Three planet wheels in a robot joint turn on pins that stand in the output flange. Without support at their rear ends the pins tilt under load. This part gives that support and ties it back to the flange.

All heights are from the output face. The flange's rear face is at 14.5 mm, 53.5 mm across, with M4 threads on a 21 mm radius at 60°, 180° and 300°. The pins are 6 mm, on an 18 mm radius at 0°, 120° and 240°, and end at 27.9 mm; they must not creep rearward. The planets are 29.4 mm across and, with washers and float, need the space up to 25.7 mm.

A rotor hub 14 mm across spins through the centre at 1,500 rpm, and its spokes pass at 29.3 mm. The surrounding boss has a 71.3 mm bore and ends at 26 mm. In a stumble each pin loads this part with up to 463 N.

Plate and posts in one piece are stiffer than a plate on loose spacers. A cup is turned from 7075, and three 30.4 mm pockets are milled into it, 0.5 mm clear of the planets. What remains between them are three posts that stand on the flange.

The posts pass at most 3 × 463 N × 18 mm = 25 N m. Three M4 screws at 3 N m clamp with about 3.7 kN each; at a friction of 0.15 they hold 35 N m. Their heads sink 4.2 mm, clear of the rotor.

The plate is 3 mm thick and ends at 28.7 mm, 0.6 mm below the spokes. The pins' seats are reamed 0.03 mm free, so the cage slides on and the pins locate it. Each seat narrows to 4 mm at 28 mm height, a shoulder that keeps the pin in. The 14.6 mm eye clears the hub by 0.3 mm. At 70.6 mm across, the rim covers the gear space.

The model, in OpenSCAD:

```openscad
// Planet cage. Rear carrier plate with three posts, screwed hard onto the flange; the planet pins are its only dowels.

$fn = 192;
eps = 0.01;

LEAD = 0.3;  // chamfer of the plate's rim and of the posts' feet
BEARING_W = 8;
INNER_LAND_D = 53.5;
RETAINER_T = 4;
Z_CLAMP = 1;  // from here the heights add up to the flange's rear face
Z_BEARING = Z_CLAMP + RETAINER_T;
Z_RIB = Z_BEARING + BEARING_W;
Z_DECK = Z_RIB + 1.5;  // the flange's rear face, on which the posts stand
MODULE = 0.6;
SUN_TEETH = 12;
PLANET_TEETH = 48;
PLANET_N = 3;
FACE_W = 10;
ORBIT_R = MODULE * (SUN_TEETH + PLANET_TEETH) / 2;
PIN_D = 6;
PIN_L = 20;
PIN_DEPTH = 6.6;
PIN_FIT = 0.03;  // h6 pins: so much tight in the flange and free in the cage
WASHER_T = 0.5;
END_FLOAT = 0.2;
Z_GEAR = Z_DECK + WASHER_T;
Z_GEAR_TOP = Z_GEAR + FACE_W;
CAGE_D = 70.6;
CAGE_T = 3;
CAGE_EYE_D = 14.6;
POST_BORE = 29;
POCKET_D = 30.4;
PIN_STOP_D = 4;
POST_START = 180 / PLANET_N;
POST_SCREW_CLEAR_D = 4.5;  // M4
POST_SCREW_R = 21;
POST_HEAD_D = 7.4;
POST_HEAD_DEPTH = 4.2;
Z_CAGE = Z_GEAR_TOP + WASHER_T + END_FLOAT;
Z_CAGE_TOP = Z_CAGE + CAGE_T;
Z_PIN = Z_DECK - PIN_DEPTH;
Z_PIN_STOP = Z_PIN + PIN_L + 0.1;  // the cage's shoulder keeps each pin out of the rotor

module circle_of(r, count, start = 0) {
    for (k = [0 : count - 1])
        rotate([0, 0, start + k * 360 / count])
            translate([r, 0, 0])
                children();
}

// A cylinder of diameter d between two heights
module bore(d, z0, z1) {
    translate([0, 0, z0])
        cylinder(d = d, h = z1 - z0);
}

module plate() {
    rotate_extrude()
        polygon([
            [CAGE_EYE_D / 2, Z_CAGE],
            [CAGE_D / 2 - LEAD, Z_CAGE],
            [CAGE_D / 2, Z_CAGE + LEAD],
            [CAGE_D / 2, Z_CAGE_TOP - LEAD],
            [CAGE_D / 2 - LEAD, Z_CAGE_TOP],
            [CAGE_EYE_D / 2, Z_CAGE_TOP]
        ]);
}

// A ring that the planets' pockets divide into posts; it runs a little into the plate
module posts() {
    difference() {
        rotate_extrude()
            polygon([
                [POST_BORE / 2, Z_DECK],
                [INNER_LAND_D / 2 - LEAD, Z_DECK],
                [INNER_LAND_D / 2, Z_DECK + LEAD],
                [INNER_LAND_D / 2, Z_CAGE + eps],
                [POST_BORE / 2, Z_CAGE + eps]
            ]);
        circle_of(ORBIT_R, PLANET_N)
            bore(POCKET_D, Z_DECK - 1, Z_CAGE + 1);
    }
}

module pin_hole() {
    bore(PIN_D + PIN_FIT, Z_CAGE - eps, Z_PIN_STOP);
    bore(PIN_STOP_D, Z_CAGE - eps, Z_CAGE_TOP + eps);
}

module post_screw_hole() {
    bore(POST_SCREW_CLEAR_D, Z_DECK - eps, Z_CAGE_TOP + eps);
    bore(POST_HEAD_D, Z_CAGE_TOP - POST_HEAD_DEPTH, Z_CAGE_TOP + eps);
}

difference() {
    union() {
        plate();
        posts();
    }
    circle_of(ORBIT_R, PLANET_N)
        pin_hole();
    circle_of(POST_SCREW_R, PLANET_N, POST_START)
        post_screw_hole();
}
```
